- Carries a prosthetic hand in its forearm, lets it be turned by hand, and passes five cords.
- Datum: centre of the wrist ring; x toward the elbow.
- Forearm: bore 56.6 mm across from x = 2 to 65, relieved between 18 and 49. Twelve flutes near its mouth reach a radius of 28.8 mm.
- An M8 set screw with a 90° cone point enters from the back at x = 58. It must hold the hand in and limit its turn to 210°.
- Palm: face at x = -2, with a socket 6 mm deep and three 2.3 mm pilot holes at 20 mm radius. The socket is 56.4 mm across, with a flat 26.7 mm from the axis on the palm side.
- Wrist ring: round the spindle from x = -2 to 2, with a 56.4 mm bore. It passes the cords' pull from the palm to the forearm.
- Cords: doubled 0.5 mm line, five bores in the palm at 4.5 mm radius. They leave at x = 68, 22 mm off the axis. The thumb's bore is lined with PTFE tube, 3 x 2 mm, which ends against the hub.
- Three rubber tubes, 6 x 3 x 12 mm, click into the flutes.
- Load: 0.5 kg in the hand; the cords pull it toward the forearm with about 100 N.
- 12 a year.

Cords through the middle and a wide bearing outside make this a tube. It is 56 mm across and 72.6 mm long, with 2.2 mm walls, and runs with 0.3 mm of play a side on two lands that keep the hand from tipping. It is PLA, printed solid and standing on its hub.

The hub fills the palm's socket. A flat, 26.5 mm from the axis, keys it, and three screws only have to hold it in. The bosses round the rubber tubes' pockets are rooted 1 mm deep in the hub, and the flat is cut through them too. Untrimmed, one would stand up to 0.3 mm over the flat, and so 0.1 mm into the palm. Each cord has a 2 mm hole that widens on a 10 mm radius, because the cord swings round as the hand turns.

A V groove takes the cone point. The point bears on one flank and so takes up the end play, and the groove's ends stop the turn. Under the groove the wall bulges inward and keeps 1.7 mm.

Three 6 mm pockets hold the rubber tubes, which stand 1 mm out of the spindle. They flatten by 0.2 mm in a flute and 0.7 mm between two, and that difference gives the click.

The model, in CadQuery:

```python
"""Wrist spindle. Turns with the hand in the forearm's tube, and carries the cords near the axis. 200 N on the knuckles bend it with 4.4 MPa"""

import math
import cadquery as cq

WRIST_TURN = (-180, 30)  # from palm down, through thumb up, to a little past palm up
PLAY = 0.2  # a side, between printed faces
TUBE_ID = 2
SADDLE_R = 10
RING_T = 4
WRIST_FACE = RING_T / 2
CUP_R = 28
CUP_WALL = 2.2
LEAD_IN = 0.6
HUB_DEPTH, HUB_FLAT, HUB_WEB, HUB_WELL_R, HUB_BELL = 6, 26.5, 4, 13, 22  # a cord leaves the hub at up to so many degrees
HUB_END = -WRIST_FACE - HUB_DEPTH
CORD_RING = 4.5
CORD_STARTS = {"Thumb": 120, "Index": 180, "Middle": 240, "Ring": 300, "Little": 0}
WRIST_SCREW_D = 2.9
WRIST_SCREW_R = 20
WRIST_SCREW_ANGLES = (15, 135, 255)
PIN_X = 58
PIN_TIP_D = 2
PIN_TIP_R = 24.7
GROOVE_PLAY, GROOVE_WALL = 0.1, 1.7
DETENT_D = 6
DETENT_L = 12
DETENT_X = 4.5
DETENT_R = 26
DETENT_ANGLES = (75, 195, 315)
BORE_END = 65  # the floor of the forearm's bore


def sin(degrees):
    return math.sin(math.radians(degrees))


def cos(degrees):
    return math.cos(math.radians(degrees))


def rod(start, end, diameter):
    start, end = cq.Vector(start), cq.Vector(end)
    return cq.Solid.makeCylinder(diameter / 2, (end - start).Length, start, end - start)


def round_axis(x, radius, angle):
    return cq.Vector(x, radius * cos(angle), radius * sin(angle))


SPINDLE_END = BORE_END - 2 * PLAY
PIN_APEX = PIN_TIP_R - PIN_TIP_D / 2


def pin_groove():
    """The V in which the set screw's point runs. Screwed in, the point bears on its far flank and takes up the hand's end play; its ends stop the turn"""
    floor, rim = PIN_TIP_R - PLAY, CUP_R + 1
    turn = WRIST_TURN[1] - WRIST_TURN[0]
    groove = (
        cq.Workplane("XY")
        .polyline([(side * (r - PIN_APEX + GROOVE_PLAY), r) for side, r in ((-1, floor), (1, floor), (1, rim), (-1, rim))])
        .close()
        .revolve(turn, (0, 0, 0), (1, 0, 0))
    )
    for angle in (0, turn):
        end = cq.Solid.makeCone(floor - PIN_APEX, rim - PIN_APEX, rim - floor, round_axis(0, floor, angle), round_axis(0, 1, angle))
        groove = groove.union(end)
    return groove.rotate((0, 0, 0), (1, 0, 0), -90 - WRIST_TURN[1]).translate((PIN_X, 0, 0))


def along_wrist(start, end, radius, angles, diameter):
    return cq.Compound.makeCompound([rod(round_axis(start, radius, angle), round_axis(end, radius, angle), diameter) for angle in angles])


def hub_bell():
    """A cord's hole in the spindle's hub. It widens all round like a saddle, for the cord swings as the hand is turned"""
    bore, lead = TUBE_ID / 2, HUB_WEB - SADDLE_R * sin(HUB_BELL)
    middle, end = [(lead + SADDLE_R * sin(a), bore + SADDLE_R * (1 - cos(a))) for a in ((HUB_BELL + 2) / 2, HUB_BELL + 2)]
    return (
        cq.Workplane("XY")
        .lineTo(0, bore + lead)
        .lineTo(lead, bore)
        .threePointArc(middle, end)
        .lineTo(end[0], 0)
        .close()
        .revolve(360, (0, 0, 0), (1, 0, 0))
    )


bore, under_groove, floor = CUP_R - CUP_WALL, PIN_TIP_R - PLAY - GROOVE_WALL, -WRIST_FACE
outside = [(HUB_END, CUP_R - LEAD_IN), (HUB_END + LEAD_IN, CUP_R), (SPINDLE_END - LEAD_IN, CUP_R), (SPINDLE_END, CUP_R - LEAD_IN)]
rim = [(SPINDLE_END, bore), (SPINDLE_END - bore + under_groove, under_groove), (PIN_X - 2, under_groove), (PIN_X - 2 - bore + under_groove, bore)]
hub = [(floor + 2.6, bore), (floor, bore - 2.6), (floor, HUB_WELL_R + HUB_DEPTH - HUB_WEB), (HUB_END + HUB_WEB, HUB_WELL_R), (HUB_END + HUB_WEB, 0), (HUB_END, 0)]
spindle = cq.Workplane("XY").polyline(outside + rim + hub).close().revolve(360, (0, 0, 0), (1, 0, 0))

bosses = along_wrist(floor - 1, DETENT_X + DETENT_L + CUP_WALL, DETENT_R, DETENT_ANGLES, DETENT_D + 2 * GROOVE_WALL)
bosses = bosses.intersect(rod((HUB_END, 0, 0), (SPINDLE_END, 0, 0), 2 * CUP_R - CUP_WALL))
spindle = spindle.union(cq.Workplane(obj=bosses))

# the flat that keys it to the palm. It comes after the bosses, for it trims one of them
flat = (
    cq.Workplane("XZ")
    .polyline([(HUB_END, HUB_FLAT), (floor, HUB_FLAT), (floor + 2, HUB_FLAT + 2), (HUB_END, HUB_FLAT + 2)])
    .close()
    .extrude(CUP_R, both=True)
)
spindle = spindle.cut(flat)

spindle = spindle.cut(along_wrist(HUB_END, floor + 1, WRIST_SCREW_R, WRIST_SCREW_ANGLES, WRIST_SCREW_D + 2 * PLAY))
for angle in CORD_STARTS.values():
    spindle = spindle.cut(hub_bell().translate(round_axis(HUB_END, CORD_RING, angle)))
spindle = spindle.cut(along_wrist(DETENT_X - 2 * PLAY, DETENT_X + DETENT_L + 2 * PLAY, DETENT_R, DETENT_ANGLES, DETENT_D))
spindle = spindle.cut(pin_groove())

result = spindle
```
